A swivelling hose boom stands in this socket on top of a blower casing and is lifted out for road travel. The boom is a 35 mm tube ending in a tapered plug 22 mm high, whose tip rests on the casing; the casing is flat to the right of the boom's axis and falls away on a 225 mm radius to the left. The socket must keep the foot in place against about 640 N sideways, acting 22 mm above the casing, while some 240 N goes straight down through the plug, and it stands in the rain all year; 1,200 a year.

A short piece of stock tube does this: 42 mm outside with a 2.5 mm wall, sawn from S235 and welded upright on the casing. Its 37 mm bore leaves 1 mm round the boom, enough for the paint on both and for free swivelling.

At 60 mm long it holds 38 mm of the boom's tube above the plug. The side load bends it by 640 N × 22 mm = 14 N m, about 5 MPa, so strength doesn't set the wall.

An upright socket fills with rain. A 6 mm hole drilled through one side, centred 2.5 mm above the end, breaks out at the foot as a notch. It is left unwelded, to let water out at the foot. The tube is welded on with the notch facing left (-X), because the casing under the bore's left edge lies 0.8 mm lower than on the right; a notch facing right would leave a little water there.

The model, in CadQuery:

```python
"""Cup."""

import cadquery as cq

SLEEVE_D = 42
SLEEVE_WALL = 2.5
CUP_L = 60
DRAIN_D, DRAIN_Z = 6, 2.5  # a notch in the cup's foot, on the casing's low side (-X) and left unwelded, lets rain out


def make_sleeve(d, wall, length):
    return cq.Workplane("XY").circle(d / 2).circle(d / 2 - wall).extrude(length)


drain = (
    cq.Workplane("YZ", origin=(0, 0, DRAIN_Z))
    .circle(DRAIN_D / 2)
    .extrude(-SLEEVE_D)
)

result = make_sleeve(SLEEVE_D, SLEEVE_WALL, CUP_L).cut(drain)
```
